Four quadcopter arms hang under this plate, and the flight controller stands on it. We need 5,000 a year, light and fit for outdoor use.

Positions are from the frame centre, x right, y to the tail. All screws are M3.

- Arm bolts: (±31.42, −40.65), (±25.32, −54.35), (±31.42, 40.65), (±25.93, 52.98).
- Bottom plate: also 1.5 mm laminate, 10 mm below this one. The arm bolts run on through 6 mm spacers and clamp it too, so the two plates share the arm loads.
- Third arm screws: (±17.26, ±34.34), or (±28.99, ±31.36) when the arms are set further out.
- The arms are 22.5 mm wide and run outward at 24° to the x axis, toward nose and tail.
- Posts, 5 mm across: (±25.5, −9) and (±25.5, 73.5).
- Controller holes: 30.5 mm square at the centre, or 45 mm square centred at y = 45.
- Power board, 50 mm, between this plate and the bottom plate: holes 45 mm square at the centre, in line in both plates.
- Leads must pass up through the plate.
- A nose camera needs the space forward of y = −67.7.
- Load: up to 6.1 N m from each arm on landing.

The arm loads enter at four corners and the rest of the plate is lightly loaded, so material stays around the bolts and is cut away elsewhere. The plate is routed from 1.5 mm carbon fibre laminate (stock name phenolic laminate).

- **Shoulders:** they reach x = ±39.5 and bear on each arm about 7 mm beyond its bolt row, so an arm pushed upward presses on the plate as well as pulling on its screws.
- **Lead windows:** two openings of 25 × 15.5 mm, with about 3 mm of laminate left beside the third arm screws.
- **Tail:** two ears 11 mm wide carry the rear posts and the last row of controller holes. Between them the plate stops at y = 46.
- **Nose:** the rounded tip ends at about y = −67.1, behind the camera's space.

Landing strength at the bolt holes is still to be tested.

CAD program (build123d, mm):

```python
"""Middle plate."""

from math import cos, isclose, radians, sin
from build123d import *

SHEET = 1.5
M3_CLEAR = 3.2
CORNER_R, BLEND_R, WINDOW_R, TIGHT_R = 4, 3, 2, 1.25
POST_X, END_POST_Y, MID_POST_Y = 25.5, 73.5, -9
WHEELBASE, MOTOR_BEARING, SWEEP = 250, 39, 24
MOTOR_X, MOTOR_Y = (WHEELBASE / 2 * f(radians(MOTOR_BEARING)) for f in (cos, sin))
OUTER_ROW, ROOT_LINE = -75.5, 8
FRONT_LINES = (ROOT_LINE, -7)
REAR_LINES = (ROOT_LINE, -5.5)  # closer than the front pair, so that front and rear arms don't fit each other's bolts
ROW_PITCH = 15.5  # moved out by this, so that its inner row takes the two arm bolts, the arm gives 280 mm
INNER_ROW = OUTER_ROW - ROW_PITCH
ROOT_HOLE = (INNER_ROW, ROOT_LINE)  # for the root screw at 250 mm
HEEL_HOLE = (-97, 15.5)
HALF_WIDTH = 30
DECK_END = 78.5
SHOULDER = [(HALF_WIDTH, 26), (39.5, 37), (39.5, 41.5), (HALF_WIDTH, 59.5)]
BOARD_PATTERNS = (30.5, 45)  # a 36 mm flight controller stands on the middle plate; a flat 50 mm power board slides in between this plate and the bottom plate
TAIL_BOARD_Y = 1.5 * BOARD_PATTERNS[1]  # a third row of holes, on which a 50 mm flight controller stands between the middle and the rear posts
PRONG_X, PRONG_Y, NOTCH_X, NOTCH_Y, PROW_Y = 20, 64, 14.5, 50.5, 69
PROW_WINDOW = [(13.5, 46), (0, 63.5)]
MIDDLE_TAIL = [(HALF_WIDTH, DECK_END), (19, DECK_END), (19, 46)]  # two ears for the rear posts and the third row of board holes
LEAD_WINDOW_Y, LEAD_WINDOW = 33.75, (25, 15.5)
CENTRE_WINDOW = [(0, -18), (16, -10), (16, 10), (0, 18)]
SIDES = (1, -1)
FRONT, REAR = -1, 1
BOLT_LINES = {FRONT: FRONT_LINES, REAR: REAR_LINES}


def on_arm(side, end, along, across):
    """The plan position of a point of an arm."""
    c, s = cos(radians(SWEEP)), sin(radians(SWEEP)) * end
    return side * (MOTOR_X + along * c - across * s), end * MOTOR_Y + along * s + across * c


def both_sides(half):
    """A closed outline from its +x half."""
    return [*half, *[(-x, y) for x, y in reversed(half) if x]]


def nose_half(points):
    """The points of the tail half mirrored to the nose, in running order."""
    return [(x, -y) for x, y in reversed(points)]


SHORT_POSTS = [(side * POST_X, y) for y in (MID_POST_Y, END_POST_Y) for side in SIDES]  # stand on the middle plate
ARMS = [(side, end) for end in (FRONT, REAR) for side in SIDES]
BOLTS = [on_arm(side, end, OUTER_ROW, -end * line) for side, end in ARMS for line in BOLT_LINES[end]]  # through this plate and the bottom plate
ROOT_SCREWS = [on_arm(side, end, ROOT_HOLE[0], -end * ROOT_HOLE[1]) for side, end in ARMS]  # clamp each root to the middle plate
HEEL_SCREWS = [on_arm(side, end, HEEL_HOLE[0] + ROW_PITCH, -end * HEEL_HOLE[1]) for side, end in ARMS]  # their places at 280 mm

prow = [*SHOULDER, (PRONG_X, PRONG_Y), (NOTCH_X, PRONG_Y), (NOTCH_X, NOTCH_Y), (0, PROW_Y)]
with BuildPart() as plate:
    with BuildSketch() as outline:
        Polygon(*both_sides([*nose_half(prow), *SHOULDER, *MIDDLE_TAIL]), align=None)
        fillet([v for v in outline.vertices() if not isclose(abs(v.X), NOTCH_X)], BLEND_R)
        fillet([v for v in outline.vertices() if isclose(abs(v.X), NOTCH_X)], WINDOW_R)
    extrude(amount=SHEET)
    with BuildSketch() as windows:
        Polygon(*both_sides(nose_half(PROW_WINDOW)), align=None)
        fillet(windows.vertices(), TIGHT_R)
        with GridLocations(0, 2 * LEAD_WINDOW_Y, 1, 2):
            RectangleRounded(*LEAD_WINDOW, WINDOW_R)
    extrude(amount=SHEET, mode=Mode.SUBTRACT)
    with BuildSketch() as centre:
        Polygon(*both_sides(CENTRE_WINDOW), align=None)
        fillet(centre.vertices(), CORNER_R)
    extrude(amount=SHEET, mode=Mode.SUBTRACT)
    with Locations(*BOLTS, *ROOT_SCREWS, *HEEL_SCREWS, *SHORT_POSTS):
        Hole(M3_CLEAR / 2)
    for square in BOARD_PATTERNS:
        with GridLocations(square, square, 2, 2):
            Hole(M3_CLEAR / 2)
    with Locations((0, TAIL_BOARD_Y)), GridLocations(BOARD_PATTERNS[1], 0, 2, 1):
        Hole(M3_CLEAR / 2)

result = plate.part
```
